- Holds a spin coater's spindle, carries its bowl, and catches drops before they reach the bearings.
- Datum: spindle axis on the drive plate's top; angles from the right, anticlockwise.
- Plate: 30 mm register bore on the axis; M4 on radius 29 at 30°, 150°, 210°, 330°; 4 mm dowels at (±29, 0).
- Two 608 bearings (22 × 7 mm) at heights 21 to 28 and 36 to 43, a 1.2 mm wave washer above, a circlip below.
- A 6 mm belt leaves rearward at heights 3.5 to 9.5, about 30 mm across at y 34. Pulley set screws at height 14.5 face right and front.
- A slinger, 31 mm across, turns with its skirt's end at height 45; skirt bore 27.4, 2.5 mm deep.
- The bowl's stem rests at height 52.5, with a spigot 33.9 × 2 mm and M4 studs on radius 21 at 0°, 130°, 230°.
- An 8 mm weep pipe leaves rearward, falling 5°. Its end, turned to 7.54 mm, is pressed in 6 mm deep.
- The bowl is earthed to the drive plate through this housing, which therefore stays bare metal, not anodised.
- Hand on the rim: 100 N × 70 mm = 7 N·m. Solvent drips.
- 100 yearly.

Run-out at the wafer starts here, so both bearings sit in one straight 22 mm bore. Foot, register and bore are turned in one chucking from 6061 bar. The dowel holes are reamed from the register.

- The wave washer bears on a shoulder at 44.2 mm. A circlip groove, 23 × 1.1 mm, holds the lower bearing.
- Round the top runs a trough, 34 mm outside and 25 mm inside. Its inner wall rises 1.5 mm into the slinger's skirt, so drops must climb to reach the bearings.
- The 5 mm weep bore cuts in below the trough's floor, which therefore runs dry.
- The trough's mouth also centres the bowl's spigot, with 0.1 mm of play.
- With a 50 mm body, the wall round the trough is 8 mm. The M4 stud threads lie in its middle, with 2 mm of metal on each side.
- A rear slot, 32 × 12 mm, lets the belt out. Two 4.5 mm holes reach the set screws, and a third shows the belt.

The model, in build123d:

```python
"""Bearing housing, modelled from the brief's datum.

The constants named _Z and the heights in HOUSING_WINDOWS count from the bench; the datum lies at 68.
"""

import math
from build123d import *

DOWN = (Align.CENTER, Align.CENTER, Align.MAX)
SIDES = (-1, 1)
CLEAR = {3: 3.4, 4: 4.5}  # clearance holes
EDGE = 0.3
LEAD = 0.5
DRILL_POINT = 118
BOWL_Z = 120.5
STUD_R = 21
STUD_TURNS = (0, 130, 230)
BOWL_STUDS = [(STUD_R * math.cos(math.radians(a)), STUD_R * math.sin(math.radians(a))) for a in STUD_TURNS]
WEEP_BORE = 5
WEEP_Z = 108.5
WEEP_FALL = 5
WEEP_SEAT = 7.5
WEEP_SEAT_L = 6
NUT_Z, NUT_H = 66, 4
PULLEY_Z = NUT_Z + NUT_H
PULLEY_L = 16
PULLEY_HUB_L = 7
BEARING_OD = 22
BEARING_W = 7
LOW_BEARING_Z, TOP_BEARING_Z = 89, 104
COLLAR_Z = TOP_BEARING_Z + BEARING_W
WAVE_H = 1.2
SET_SCREW_Z = PULLEY_Z + PULLEY_L - PULLEY_HUB_L / 2
PLATE_Z = 62
PLATE_T = 6
PLATE_TOP = PLATE_Z + PLATE_T
HOUSING_D, HOUSING_FOOT, HOUSING_FOOT_T, REGISTER = 50, 68, 5, 30
HOUSING_SCREW_R, HOUSING_SCREW_TURNS = 29, (30, 150, 210, 330)
HOUSING_SCREWS = [(HOUSING_SCREW_R * math.cos(math.radians(a)), HOUSING_SCREW_R * math.sin(math.radians(a))) for a in HOUSING_SCREW_TURNS]
DOWEL_SLIP = 4.02
DOWELS = [(s * HOUSING_SCREW_R, 0) for s in SIDES]  # they centre the bearing housing on the plate's register
TROUGH_D, TROUGH_Z, LIP_D, LIP_Z = 34, 108, 25, 114.5
HOUSING_NECK, ROOF_Z, STUD_THREAD = 16, 85.5, 11  # the roof is that of the pulley's room
HOUSING_WINDOWS = [(0, SET_SCREW_Z), (-90, SET_SCREW_Z), (0, 76)]  # turn and height: two lead to the set screws, one shows the belt
CLIP_GROOVE, CLIP_W = 23, 1.1  # DIN 472, 22 x 1
BELT_SLOT, BELT_SLOT_H, BELT_SLOT_FROM, BELT_SLOT_R = 32, 12, 6, 4
WEEP_IN_HOUSING = Pos(0, HOUSING_D / 2, WEEP_Z - PLATE_TOP) * Rot(-90 - WEEP_FALL, 0, 0)


def half_section(*points):
    """The half section (radius, height) of a round piece."""
    with BuildSketch(Plane.XZ, mode=Mode.PRIVATE) as section:
        Polygon(*points, align=None)
    return section.sketch


def drilling(diameter, depth):
    """What a twist drill takes out, with its point, at that depth below the origin."""
    radius = diameter / 2
    point = depth + radius / math.tan(math.radians(DRILL_POINT / 2))
    with BuildPart(mode=Mode.PRIVATE) as hole:
        revolve(half_section((0, LEAD), (0, -point), (radius, -depth), (radius, LEAD)), Axis.Z)
    return hole.part


def rims(part, diameter, z):
    """The circular edges of that diameter at that height."""
    return [e for e in part.edges().filter_by(GeomType.CIRCLE) if abs(2 * e.radius - diameter) < 0.001 and abs(e.arc_center.Z - z) < 0.001]


top, trough, lip = (z - PLATE_TOP for z in (BOWL_Z, TROUGH_Z, LIP_Z))
shoulder, clip = COLLAR_Z + WAVE_H - PLATE_TOP, LOW_BEARING_Z - PLATE_TOP
roof, neck = ROOF_Z - PLATE_TOP, HOUSING_NECK / 2
weep = [drilling(WEEP_SEAT, WEEP_SEAT_L), drilling(WEEP_BORE, (HOUSING_D - TROUGH_D) / 2 + 1)]
with BuildPart() as housing:
    revolve(half_section(
        (REGISTER / 2, 0), (HOUSING_FOOT / 2, 0), (HOUSING_FOOT / 2, HOUSING_FOOT_T), (HOUSING_D / 2, HOUSING_FOOT_T),
        (HOUSING_D / 2, top), (TROUGH_D / 2, top), (TROUGH_D / 2, trough), (LIP_D / 2, trough), (LIP_D / 2, lip),
        (neck, lip), (neck, shoulder), (BEARING_OD / 2, shoulder), (BEARING_OD / 2, roof), (REGISTER / 2, roof)), Axis.Z)
    chamfer(rims(housing, BEARING_OD, roof) + rims(housing, TROUGH_D, top) + rims(housing, HOUSING_D, top), LEAD)
    chamfer(rims(housing, REGISTER, 0) + rims(housing, HOUSING_FOOT, HOUSING_FOOT_T), EDGE)
    with Locations((0, 0, clip)):
        Cylinder(CLIP_GROOVE / 2, CLIP_W, align=DOWN, mode=Mode.SUBTRACT)
    with BuildSketch():  # the belt's way out
        with Locations((0, BELT_SLOT_FROM)):
            RectangleRounded(BELT_SLOT, HOUSING_FOOT / 2, BELT_SLOT_R, align=(Align.CENTER, Align.MIN))
    extrude(amount=BELT_SLOT_H, mode=Mode.SUBTRACT)
    with Locations(*HOUSING_SCREWS):
        Hole(CLEAR[4] / 2)
    with Locations(*DOWELS):
        Hole(DOWEL_SLIP / 2)
    with Locations(*[(x, y, top) for x, y in BOWL_STUDS]):
        Hole(4 / 2, STUD_THREAD)
    with Locations(WEEP_IN_HOUSING):
        add(weep, mode=Mode.SUBTRACT)
    with Locations(*[Rot(0, 0, turn) * Pos(HOUSING_D / 2, 0, z - PLATE_TOP) * Rot(0, 90, 0) for turn, z in HOUSING_WINDOWS]):
        Hole(CLEAR[4] / 2, (HOUSING_D - REGISTER) / 2 + 1)

result = housing.part
```
